The top of a gripper's cylinder block is open, with a moving rod end and two switch windows in it. This piece covers it.

- Block top: 42 x 30 mm, with M3 threads at (16, 10) and (-16, -10) from its centre, for 8 mm countersunk screws.
- The rod's end comes to 0.5 mm below the block's top face, so nothing may hang down there.
- The cover must not overhang the block's sides.
- Screw heads must not stand proud, since this is the highest face of the module.
- No load but handling; no pressure.
- It comes off whenever the switch disc under it is serviced.
- 600 a year.

A flat plate does the whole job, so it is cut by laser from aluminium sheet and hard anodised. There is nothing to bend.

Thickness follows from the screws. A countersink 6.8 mm across over a 3.4 mm hole is 1.7 mm deep, so 2 mm sheet takes the head and keeps 0.3 mm below it. The underside stays flat and clears the rod's end by the full 0.5 mm.

The outline is 41 x 29 mm, standing back 0.5 mm all round. Play in the screw holes then cannot push an edge past the block's sides. The corners have a 0.5 mm radius. Two screws on a diagonal hold it, and the pattern is the same after half a turn, so it fits either way round.

The part in FreeCAD (millimetres):

```python
"""Lid."""

import FreeCAD as App
import Part
from FreeCAD import Vector

EDGE = 0.5  # corner radius
CLEAR = {3: 3.4, 4: 4.5}  # clearance holes
SINK_D = 6.8  # countersink for ISO 10642 M3
BLOCK_L = 42
BLOCK_W = 30
LID_T, LID_BACK, LID_SCREW = 2, 0.5, (16, 10)

length = BLOCK_L - 2 * LID_BACK
width = BLOCK_W - 2 * LID_BACK
lid = Part.makeBox(length, width, LID_T, Vector(-length / 2, -width / 2, 0))
lid = lid.makeFillet(EDGE, [e for e in lid.Edges if e.BoundBox.ZLength > LID_T / 2])

sink_depth = (SINK_D - CLEAR[3]) / 2  # 90 degree countersink
for side in (-1, 1):
    x, y = side * LID_SCREW[0], side * LID_SCREW[1]
    lid = lid.cut(Part.makeCylinder(CLEAR[3] / 2, LID_T, Vector(x, y, 0)))
    lid = lid.cut(Part.makeCone(CLEAR[3] / 2, SINK_D / 2, sink_depth, Vector(x, y, LID_T - sink_depth)))

result = lid
Part.show(result)
```
